Intermediate floor of a laboratory chiller. It carries the water tank above the refrigeration machinery. x runs from the centre line, y from the cabinet's front, z from the deck's underside.

- Cabinet: panel flanges with inner faces at x = ±110.6. M4 studs point inward at y = 13 and 377, z = 19. Front and rear panels are fitted after the deck, moving along y. Free length: y = 1.2 to 388.8.
- Fan shroud below, touching at z = 0: M4 threads at (-64.7, 97) and (55.3, 97).
- Tank: four M4 screws from above at x = ±75, y = 195 and 345.
- Splash shield: M4 screws from above at (-35, 112.5) and (20, 112.5).
- Passages of 22 mm: insulated pipes at (-23.5, 195.4) and (57.7, 217.1), drain at (-92, 326), cable grommets at (-60, 126) and (42, 126).
- M4 earth points below at (-60, 370) and (-40, 165).
- Load: 100 N of equipment, plus 100 N when someone leans on the hoses.
- Damp air; 1,500 a year.

The deck has to span between four studs, let many things through and take screws from above where no nut can be held. I make it from 1.5 mm galvanised sheet, laser cut, with two bends.

The long edges turn up 27 mm. Taking all 200 N at the middle of the 364 mm span gives 18 N·m. The two upstands alone have 365 mm³ of section modulus, so the stress is 50 MPa.

Each upstand has a 4.5 mm open slot at either end, so the panels' studs slide in as the panels close. Outside width is 220.7 mm, which leaves 0.25 mm a side.

Six 5.4 mm holes take clinch nuts for tank and shield. The shroud has its own threads, so it gets 4.5 mm clearance holes. All five passages are 22 mm. The ends stay flat and stop at y = 3 and 387, clear of the panels.

The part in CadQuery (millimetres):

```python
"""Deck."""

from math import cos, radians, sin
import cadquery as cq

HALF = 113
DEPTH = 390
T, CHASSIS_T = 1.2, 1.5
IN = HALF - 2 * T
CHASSIS_GAP = 3
CLEAR4 = 4.5
CLINCH4 = 5.4
EDGE_Y = 13
DECK_Z, DECK_HALF, DECK_FLANGE, DECK_STUD_Z = 288, IN - 0.25, 27, 307
TANK_Y = 270
TRAY_DRAIN = (-92, 56)
EAR_R = 106
EVAPORATOR = dict(r=66, reach=42, start=285)
FIN_X = -84
FIN_T, FIN_PITCH, FINS = 0.15, 2.2, 73
FIN_END = FIN_X + (FINS - 1) * FIN_PITCH + FIN_T
SHROUD_X = (FIN_X + FIN_END) / 2
SHROUD_Y = 84
SHROUD_FEET = [(SHROUD_X + s * 60, SHROUD_Y + 13) for s in (-1, 1)]
SHIELD_Y = 150
SHIELD_FEET = [(x, SHIELD_Y - 37.5) for x in (-35, 20)]
DECK_BUSHES = [(-60, 126), (42, 126)]
BUSH_HOLE = 22


def polar(r, angle):
    return r * cos(radians(angle)), r * sin(radians(angle))


EARS = [polar(EAR_R, a) for a in range(45, 360, 90)]
EARTHS = [(-60, 370), (-40, 165)]


def tray(half, y0, y1, t, sides):
    """A sheet by its outside sizes, with side flanges of the given height; inside bend radius t."""
    middle, length = (y0 + y1) / 2, y1 - y0
    inside = (
        cq.Workplane("XY", origin=(0, 0, t))
        .moveTo(0, middle)
        .rect(2 * (half - t), length)
        .extrude(sides - t)
        .edges("|Y and <Z")
        .fillet(t)
    )
    return (
        cq.Workplane("XY")
        .moveTo(0, middle)
        .rect(2 * half, length)
        .extrude(sides)
        .edges("|Y and <Z")
        .fillet(2 * t)
        .cut(inside)
    )


def legs(r, reach, start):
    """Where the evaporator's two ends pass through the deck, from the tank's axis."""
    c, s = cos(radians(start)), sin(radians(start))
    return [(r * c - y * s, r * s + y * c) for y in (-reach, reach)]


COIL_OUT, COIL_IN = [(x, y + TANK_Y) for x, y in legs(**EVAPORATOR)]
DRAIN = (TRAY_DRAIN[0], TRAY_DRAIN[1] + TANK_Y)

# the panels' studs slide in from the ends
stud_slots = (
    cq.Workplane("YZ")
    .pushPoints([(y, DECK_STUD_Z - DECK_Z) for y in (0, DEPTH)])
    .slot2D(2 * EDGE_Y + CLEAR4, CLEAR4)
    .extrude(HALF, both=True)
)

result = (
    tray(DECK_HALF, CHASSIS_GAP, DEPTH - CHASSIS_GAP, CHASSIS_T, DECK_FLANGE)
    .pushPoints(SHROUD_FEET)
    .circle(CLEAR4 / 2)
    .cutBlind(CHASSIS_T)
    .pushPoints(SHIELD_FEET + [(x, y + TANK_Y) for x, y in EARS])
    .circle(CLINCH4 / 2)
    .cutBlind(CHASSIS_T)
    .pushPoints(DECK_BUSHES + [COIL_IN, COIL_OUT, DRAIN])
    .circle(BUSH_HOLE / 2)
    .cutBlind(CHASSIS_T)
    .pushPoints(EARTHS)
    .circle(4 / 2)
    .cutBlind(CHASSIS_T)
    .cut(stud_slots)
)
```
